A soft robot arm, coiled at rest, opens when liquid pressure rises inside it. This piece is one eighth of a turn of that coil. Each arm has two in a row, so 10 a year.

Put the datum at the centre of the lower end, with the tube heading along z and the coil's axis parallel to x. The upper end's centre is at x = 0.66, y = −0.48, z = 1.17 mm, heading 45° round towards −y. At both ends the tube continues seamlessly with the same outline: 1.0 mm along x and 0.4 mm thick. That outline turns pressure into about 0.03 N mm of opening moment per bar.

With 2.5 bar it must open by 38.5°, against 0.018 N mm from the weight further out. When the pressure goes it must curl up again by itself. The peak is 3.4 bar of dilute salt solution.

The two ends fix an arc of 1.65 mm radius, so what remains is a wall that bends easily, springs back and doesn't stretch. PET film does this. The tube is blown to a wall of 0.006 mm, flattened, wound and heat-set in the curl. At 3.4 bar the hoop stress is at most 0.34 × 1.0 / (2 × 0.006) = 28 MPa.

Smooth film on the inside of the curl would be too short to let it open. I fold it into three pleats, 0.1 mm deep; the outside stays unpleated. I estimate the slack stiffness at 0.1 N mm². Opening then takes 0.1 × 0.672 / 1.45 = 0.046 N mm, and 0.064 with the weight, or 2.1 bar.

The three pleats hold about two thirds of the length that the inside needs. In the wound film they must settle closer together, which has to be tested.

The part in FreeCAD (millimetres):

```python
"""Arm tight curl."""

import math
import FreeCAD as App
import Part
from FreeCAD import Vector

ARM_W, ARM_T = 1.0, 0.4
FILM = 0.006
CREASE, CREASE_PITCH, FACETS = 0.035, 0.25, 24
STEP = 45
RADIUS, ADVANCE = 1.65, 0.66  # radius, advance along the coil's axis in one length
PLEAT = 0.1  # depth
M32, M64 = 2**32 - 1, 2**64 - 1


def cube_root(n):
    root = 0
    for bit in range(67, -1, -1):
        if (root | 1 << bit) ** 3 <= n:
            root |= 1 << bit
    return root


def sha512(data):
    """The SHA-512 digest of a text shorter than 112 bytes."""
    def turn(x, n):
        return (x >> n | x << (64 - n)) & M64

    primes = [n for n in range(2, 410) if all(n % d for d in range(2, math.isqrt(n) + 1))]
    start = [math.isqrt(p << 128) & M64 for p in primes[:8]]
    block = data + b"\x80" + bytes(111 - len(data)) + (8 * len(data)).to_bytes(16, "big")
    words = [int.from_bytes(block[i:i + 8], "big") for i in range(0, 128, 8)]
    for i in range(16, 80):
        u, v = words[i - 15], words[i - 2]
        low = turn(u, 1) ^ turn(u, 8) ^ (u >> 7)
        high = turn(v, 19) ^ turn(v, 61) ^ (v >> 6)
        words.append((words[i - 16] + low + words[i - 7] + high) & M64)

    a, b, c, d, e, f, g, h = start
    for prime, word in zip(primes, words):
        t1 = h + (turn(e, 14) ^ turn(e, 18) ^ turn(e, 41)) + ((e & f) ^ (~e & M64 & g))
        t1 += (cube_root(prime << 192) & M64) + word
        t2 = (turn(a, 28) ^ turn(a, 34) ^ turn(a, 39)) + ((a & b) ^ (a & c) ^ (b & c))
        a, b, c, d, e, f, g, h = (t1 + t2) & M64, a, b, c, (d + t1) & M64, e, f, g
    return b"".join(((x + y) & M64).to_bytes(8, "big") for x, y in zip(start, (a, b, c, d, e, f, g, h)))


def creases(seed):
    """Seeded random dents, one per facet, from a Mersenne Twister."""
    data = seed.encode()
    number = int.from_bytes(data + sha512(data), "big")
    key = []
    while number:
        key.append(number & M32)
        number >>= 32

    state = [19650218]
    for i in range(1, 624):
        state.append((1812433253 * (state[-1] ^ (state[-1] >> 30)) + i) & M32)
    i, j = 1, 0
    for _ in range(624):
        mixed = (state[i - 1] ^ (state[i - 1] >> 30)) * 1664525
        state[i] = ((state[i] ^ mixed) + key[j] + j) & M32
        i, j = i + 1, (j + 1) % len(key)
        if i == 624:
            state[0], i = state[623], 1
    for _ in range(623):
        mixed = (state[i - 1] ^ (state[i - 1] >> 30)) * 1566083941
        state[i] = ((state[i] ^ mixed) - i) & M32
        i += 1
        if i == 624:
            state[0], i = state[623], 1
    state[0] = 0x80000000

    draws = []
    for k in range(2 * FACETS):
        y = (state[k] & 0x80000000) | (state[k + 1] & 0x7FFFFFFF)
        y = state[k + 397] ^ (y >> 1) ^ (0x9908B0DF if y & 1 else 0)
        y ^= y >> 11
        y ^= (y << 7) & 0x9D2C5680
        y ^= (y << 15) & 0xEFC60000
        draws.append(y ^ (y >> 18))
    shares = [((a >> 5) * 2**26 + (b >> 6)) / 2**53 for a, b in zip(draws[::2], draws[1::2])]
    return [-CREASE + 2 * CREASE * share for share in shares]


def film_outline(inside, dents, pleat):
    """The flattened arm's section; +x is the outside of the curl."""
    inset, power, points = inside * FILM, 0.8, []
    for k, dent in enumerate(dents):
        c, s = math.cos(2 * math.pi * k / FACETS), math.sin(2 * math.pi * k / FACETS)
        x = (ARM_T / 2 - inset + dent - pleat * (c < 0)) * math.copysign(abs(c) ** power, c)
        y = (ARM_W / 2 - inset + dent / 4) * math.copysign(abs(s) ** power, s)
        points.append(Vector(x, y, 0))
    return points


def along(share):
    """The place at a share of a length's way: z ahead, y away from the coil's axis, x along that axis."""
    return App.Placement(Vector(ADVANCE * share, 0, 0), App.Rotation(Vector(1, 0, 0), STEP * share), Vector(0, -RADIUS, 0))


def rings_of(name):
    """A length's sections as place, creases and pleat. Each begins with the section that the one before ends with."""
    shared = creases("Arm")
    count = 2 * round(math.radians(STEP) * RADIUS / CREASE_PITCH / 2)
    return [(along(k / count), creases(f"{name} {k // 2}") if 0 < k < count else shared, PLEAT * (k % 2)) for k in range(count + 1)]


def loft(rings, inside):
    quarter = App.Placement(Vector(0, 0, 0), App.Rotation(Vector(0, 0, 1), 90))
    wires = []
    for place, dents, pleat in rings:
        frame = place * quarter
        points = [frame.multVec(p) for p in film_outline(inside, dents, pleat)]
        wires.append(Part.makePolygon(points + [points[0]]))
    return Part.makeLoft(wires, True, True)


rings = rings_of("Arm tight curl")
tube = loft(rings, False).cut(loft(rings, True))

result = tube
Part.show(result)
```
